This piece is the floor of a small robot's turret: it joins three sheet-metal uprights to a turning hub and passes on 3.4 N m of torque and 5 N m of tipping. From the turning axis (x right, y rear), the hub's flat rim runs from 28.5 to 35 mm radius, with M3 threads at 31.5 mm radius at 60, 125, 240 and 300°, and the uprights' feet have M3 threads at x -19.5, y ±16, at x 15, y ±16 and at x 6, y -1 and -15, with the furthest corner of a foot 37 mm out. A fixed ring with an 82 mm bore surrounds the piece at the same height, and the feet are screwed from below, inside the hub's hollow; 2,000 a year are needed for dry rooms.

Round, flat and full of plain holes: a disc laser-cut from 5052 sheet, tumbled and anodised, with no machining after the laser.

At 80 mm across it carries the feet to their corners and still turns 1 mm clear of the fixed ring. It is 2 mm thick. The four screws of the two outer feet stand only 3 to 7 mm inside the hub's rim, so only the middle foot pulls on the open part.

All ten holes are 3.4 mm, for M3 screws with some play. The threads are in the hub and in the feet, so the uprights can shift a little until their shafts turn freely, and are tightened then. The screws to the hub go in from above, outside the feet, and the finished turret can be taken off as one unit.

CAD program (CadQuery, mm):

```python
"""Turret disc."""

import math
import cadquery as cq

THICK = 2
M3_FREE = 3.4
HORN_Z = 17.5
DISC_D = 80
DISC_R = 31.5
SHOULDER_Y = -8
UPPER_X = 7.5
CRANK_X = -12
CHEEK_RIGHT, CHEEK_LEFT, UPRIGHT_X = UPPER_X + HORN_Z, CRANK_X - HORN_Z, -4
FOOT_HOLE = 10
FOOT_HOLE_Y = 16
UPRIGHT_HOLE_Y = 7


def polar(r, *angles):
    return [(r * math.cos(math.radians(a)), r * math.sin(math.radians(a))) for a in angles]


DISC_HOLES = polar(DISC_R, 60, 125, 240, 300)  # at these angles a screwdriver reaches the rear pair past the parts above
FOOT_HOLES = [(x, s * FOOT_HOLE_Y) for x in (CHEEK_LEFT + FOOT_HOLE, CHEEK_RIGHT - FOOT_HOLE) for s in (-1, 1)]
FOOT_HOLES += [(UPRIGHT_X + FOOT_HOLE, SHOULDER_Y + s * UPRIGHT_HOLE_Y) for s in (-1, 1)]

result = (
    cq.Workplane("XY")
    .circle(DISC_D / 2)
    .pushPoints(DISC_HOLES + FOOT_HOLES)
    .circle(M3_FREE / 2)
    .extrude(THICK)
)
```
